For a double-acting air cylinder, 27.0 mm bore, 1,200 a year. Datum: the face toward the rear head.

- Seals: two U-cups, 13/16 × 1-1/16 × 1/8 in, one for each direction.
- A split, rubber-bonded magnet ring, 26.2 × 20.6 × 3.1 mm, at mid-length.
- Piston rod: 1/4-28 thread, 8.8 mm engaged from the front. A cushion boss with an 8 mm stud of the same thread enters from the rear. Both bosses are 9.5 mm across.
- Rear head: the piston lands on it at the end of the return stroke. Its face is solid only between 14.3 mm and 18.5 mm diameter; a seal groove lies inside that and air drillings outside.
- The heads are 47.7 mm apart and the stroke is 25.4 mm. At least 0.5 mm must remain at the front.
- Thrust up to 394 N, which must be there from the first moment. Moving mass 16 kg, 300 mm/s before cushioning.

Length comes first: 47.7 − 25.4 leaves 22.3 mm. The piston is 21.3 mm long, with 1 mm to spare at the front.

Each face carries a ring 18.5 mm outside and 14.5 mm inside, 2 mm high. The rear one lands on the solid part of its head with 104 mm². Air enters outside it, through the head's drillings. Resting there, the ring would shut that air out of the middle of the face. A 1 mm drilling through the ring's walls lets air reach the whole face.

The 26.8 mm lands clear the bore by 0.1 mm. They separate two U-cup grooves and the magnet's groove, all 20.6 mm at the root. Small bevels let air under the seal lips.

One 1/4-28 thread, 17.3 mm long, takes the rod from one side and the boss from the other. I turn it from 6061-T6 with lands, grooves and thread in one chucking, so they run true to the rod.

The part in build123d (millimetres):

```python
"""Piston."""

from build123d import *

UNF_14 = (6.35, IN / 28, 5.5)  # 1/4-28 UNF
PISTON_D, PISTON_L = 26.8, 21.3  # going out, the bumpers stop it 1 mm short of the front head; coming back, it lands on the rear head
RING_D, RING_BORE, RING_L = 18.5, 14.5, 2  # stop ring on each face: 104 mm2, outside the cushion seal's groove and inside the U-cups'
RELIEF_D, RELIEF_AT = 1, 1.25
CUP_ROOT_D, CUP_GROOVE_W, OUTER_LAND, MAGNET_GROOVE_W, CUP_BEVEL = 20.6, 3.6, 1.4, 3.15, 0.4
CUT = Mode.SUBTRACT


def profile(*points, plane=Plane.XZ):
    """Half the section of a round piece, from (diameter, z) corners."""
    with BuildSketch(plane) as section:
        with BuildLine():
            Polyline(*[(d / 2, z) for d, z in points], close=True)
        make_face()
    return section.sketch


with BuildPart() as piston:
    cup_z, middle = RING_L + OUTER_LAND, PISTON_L / 2
    # half: stop ring, land with a bevel that lets air under the lip, U-cup groove, land, magnet groove
    revolve(profile((RING_BORE, 0), (RING_D, 0), (RING_D, RING_L), (PISTON_D, RING_L), (PISTON_D, cup_z - CUP_BEVEL), (PISTON_D - 2 * CUP_BEVEL, cup_z),
                    (CUP_ROOT_D, cup_z), (CUP_ROOT_D, cup_z + CUP_GROOVE_W), (PISTON_D, cup_z + CUP_GROOVE_W), (PISTON_D, middle - MAGNET_GROOVE_W / 2),
                    (CUP_ROOT_D, middle - MAGNET_GROOVE_W / 2), (CUP_ROOT_D, middle), (UNF_14[0], middle), (UNF_14[0], RING_L), (RING_BORE, RING_L)), Axis.Z)
    with Locations((0, 0, RELIEF_AT)):
        Cylinder(RELIEF_D / 2, PISTON_D, rotation=(90, 0, 0), mode=CUT)
    mirror(about=Plane.XY.offset(middle))

result = piston.part
```
